Block that slides along a sampler's housing and carries its arm. Axes: x forward from the housing's front, y along it from the probe, z up from the drive shaft.

- Shafts along y at x −21, z 16.5 and −79. Bushes 21 x 30: two above, one below (y −30 to 0).
- Arm plate under z −4: M4 at (x, y) −2, 0; 12, 0; −2, 22. Cover inside y −20.5 to 28.5, z 16; M3 on top at 15, 23.
- At (y, z): guide rods, 6 mm, from x 9, at 22, 3 and −14, 10.5; drive shaft, 4 mm square, at 8.5, 0, rear bearing 3 x 7 x 3; rear pin, 4 mm, at 22, 0.
- Belt passes y −19.3 to −5.7, z −2.7 to 3.3.
- Sensor, 24.7 x 6.3 x 10.8, two M3 19 apart, facing forward at 8, 4.5, 11.2. Stop face x 19.
- Brackets, M3: rear, x −34, at −25, −8.5; 22, −8.5; −14, −57.5; −5, −57.5. Top, z 34, at x −30, y 9 and 24.

Arm: 1.2 N m. 400 yearly.

Everything on the arm takes its position from this block, so I mill it from one piece of 6061 and anodise it; bushes, guide rods and bearing then sit in bores that need no adjusting.

The body is 26 thick, which leaves 2.5 on each side of the 21 mm bush bores. It is 60 wide above, for two bushes end to end. Below z −27 only a leg 30 wide goes on, since the lower shaft has one bush. With 95.5 between the shafts, 1.2 N m becomes 13 N on each. M4 screws beside the bores overlap the bushes' edges and keep them in.

A nose runs forward to x 19 and fills the arm cover's section. It seats the guide rods 10 deep, and its underside takes the arm plate's three screws. A tunnel lets the belt through, a pocket in the nose holds the sensor, and another pocket in the front face is 12 deep. The block takes three set-ups; the remaining threads are tapped in a jig.

CAD program (build123d, mm):

```python
"""Carriage."""

from build123d import *

X, Y, Z = Vector(1, 0, 0), Vector(0, 1, 0), Vector(0, 0, 1)  # along the arm, along the housing, up
SIDES = (-1, 1)
SHORT_TAP, LONG_TAP = 6, 7.5  # thread depths: M3 in the nose; all M4 and the brackets' M3
BEARING_D = 7
BEARING_W = 3
BEARING_SEAT = BEARING_D - 0.01
BUSH_D, BUSH_L = 21, 30
SENSOR_PITCH = 19
SHAFT_X = -21
SHAFT_H = (16.5, -79)
X_CLAMP_V = -9.5
FLAG_SCREWS = [(X_CLAMP_V + s * 4.5, -57.5) for s in SIDES]
ARM_NEAR = -21.5
ARM_TOP = 17
ARM_T = 1
TOP_SCREW = (15, 23)
SPINE_TOP = -4
CAR_BACK, CAR_FRONT, CAR_HALF, CAR_TOP, CAR_WAIST, CAR_LOW = -34, -8, BUSH_L, 34, -27, -92
NOSE_X = 19
NOSE_NEAR = -20
NOSE_FAR = 28
NOSE_STEP = (-4.5, 4.5)
NOSE_TOP = ARM_TOP - ARM_T
CAR_POCKET, CAR_POCKET_R, CAR_POCKET_DEPTH = (-23, 23, -22, -9), 6.4, 12
SHAFT_WAY = 6.2
GUIDE_D = 6
GUIDES = [(22, 3), (-14, 10.5)]
GUIDE_FROM = 9
ROOT_SCREWS = [(-2, 0), (12, 0), (-2, 22)]
KEEPERS = [(SHAFT_X, v, h + BUSH_D / 2 + 3) for h, ends in zip(SHAFT_H, ((-CAR_HALF, CAR_HALF), (-CAR_HALF, 0))) for v in ends]
Y_SENSOR_AT = (8, 4.5, 11.2)
Y_BRACKET_SCREWS = [(v, -8.5) for v in (-25, 22)]
MODULE, PINION_TEETH = 0.5, 24
Z_BRACKET_SCREWS = [(-30, v) for v in (9, 24)]
STAY_D = 4
STAY_IN = 8
STAY_V = 22
STAY_PRESS = 0.02
PINION_R = MODULE * PINION_TEETH / 2
ROD_D = 6
RACK_V = ROD_D / 2 - MODULE
PINION_V = RACK_V + PINION_R
UP = (Align.CENTER, Align.CENTER, Align.MIN)


def facing(point, way):
    """A place whose z axis points that way."""
    return Plane(origin=point, z_dir=way).location


def drill(points, way, d, depth, tip=False):
    """Holes that go in from these points along way; with tip they end in the drill's point."""
    with Locations(*[facing(p, way) for p in points]):
        Cylinder(d / 2, depth, align=UP, mode=Mode.SUBTRACT)
    if tip:
        with Locations(*[facing(Vector(p) + way * depth, way) for p in points]):
            Cone(d / 2, 0, 0.3 * d, align=UP, mode=Mode.SUBTRACT)


def tap(points, way, d, depth):
    """Blind tapped holes: the thread, and the core hole that runs on under it."""
    pitch = {3: 0.5, 4: 0.7, 5: 0.8, 8: 1.25}[d]
    drill(points, way, d, depth)
    drill(points, way, d - pitch, depth + 2 * pitch, tip=True)


def seat(points, way, d, depth, lead=0.4):
    """Bores that take a fit, with a lead-in chamfer."""
    drill(points, way, d, depth)
    with Locations(*[facing(p, way) for p in points]):
        Cone(d / 2 + lead, d / 2, lead, align=UP, mode=Mode.SUBTRACT)


def carriage_outline():
    with BuildSketch() as outline:
        Polygon((-CAR_HALF, CAR_LOW), (0, CAR_LOW), (0, CAR_WAIST), (CAR_HALF, CAR_WAIST), (CAR_HALF, CAR_TOP), (-CAR_HALF, CAR_TOP), align=None)
        fillet(outline.vertices().sort_by_distance((0, CAR_WAIST))[0], 8)
    return outline.sketch


def nose_outline(top=NOSE_TOP, step=NOSE_STEP, wire_way=True):
    """The nose's section, which fills the arm cover and is cut away for the belt."""
    with BuildSketch() as outline:
        Polygon((NOSE_NEAR, step[1]), step, (step[0], SPINE_TOP), (NOSE_FAR, SPINE_TOP), (NOSE_FAR, top), (NOSE_NEAR, top), align=None)
        fillet(outline.vertices().group_by(Axis.Y)[-1], 1.5)
        fillet(outline.vertices().sort_by_distance(step)[0], 3)
        if wire_way:
            with Locations((Y_SENSOR_AT[1], top)):
                SlotOverall(12, 6, rotation=90, mode=Mode.SUBTRACT)
    return outline.sketch


def window(v0, v1, h0, h1, radius=0):
    with BuildSketch() as outline:
        with Locations((v0, h0)):
            Rectangle(v1 - v0, h1 - h0, align=Align.MIN)
        if radius:
            fillet(outline.vertices(), radius)
    return outline.sketch


BELT_TUNNEL = (ARM_NEAR, NOSE_STEP[0], SPINE_TOP, NOSE_STEP[1], 3)
SENSOR_POCKET = (Y_SENSOR_AT[1] - 13.2, Y_SENSOR_AT[1] + 13.2, Y_SENSOR_AT[2] - 3.6, NOSE_TOP + 6, 3)

with BuildPart() as carriage:
    extrude(Plane.YZ.offset(CAR_BACK) * carriage_outline(), CAR_FRONT - CAR_BACK, dir=X)
    extrude(Plane.YZ.offset(CAR_FRONT) * nose_outline(), NOSE_X - CAR_FRONT, dir=X)
    extrude(Plane.YZ.offset(CAR_BACK) * window(*BELT_TUNNEL), CAR_FRONT - CAR_BACK, dir=X, mode=Mode.SUBTRACT)
    extrude(Plane.YZ.offset(CAR_FRONT) * window(*CAR_POCKET, CAR_POCKET_R), CAR_POCKET_DEPTH, dir=-X, mode=Mode.SUBTRACT)
    extrude(Plane.YZ.offset(NOSE_X) * window(*SENSOR_POCKET), NOSE_X - Y_SENSOR_AT[0], dir=-X, mode=Mode.SUBTRACT)
    seat([(SHAFT_X, -CAR_HALF, h) for h in SHAFT_H], Y, BUSH_D, 2 * CAR_HALF)  # H7 for 12 x 21 x 30 linear ball bushes
    seat([(NOSE_X, *p) for p in GUIDES], -X, GUIDE_D, NOSE_X - GUIDE_FROM)
    drill([(NOSE_X, PINION_V, 0)], -X, SHAFT_WAY, NOSE_X - CAR_BACK)
    seat([(CAR_BACK, PINION_V, 0)], X, BEARING_SEAT, BEARING_W)  # 683 bearing
    seat([(CAR_BACK, STAY_V, 0)], X, STAY_D - STAY_PRESS, STAY_IN + 0.5)
    drill([(CAR_BACK, STAY_V, 0)], X, STAY_D - 0.2, STAY_IN + 1.5, tip=True)
    for x, v, h in KEEPERS:
        tap([(x, v, h)], Y if v < 0 else -Y, 4, LONG_TAP)
    tap([(x, v, SPINE_TOP) for x, v in ROOT_SCREWS], Z, 4, LONG_TAP)
    tap([(*TOP_SCREW, NOSE_TOP)], -Z, 3, SHORT_TAP)
    tap([(Y_SENSOR_AT[0], Y_SENSOR_AT[1] + s * SENSOR_PITCH / 2, Y_SENSOR_AT[2]) for s in SIDES], -X, 3, SHORT_TAP)
    tap([(CAR_BACK, *p) for p in Y_BRACKET_SCREWS + FLAG_SCREWS], X, 3, LONG_TAP)
    tap([(*p, CAR_TOP) for p in Z_BRACKET_SCREWS], -Z, 3, LONG_TAP)

result = carriage.part
```
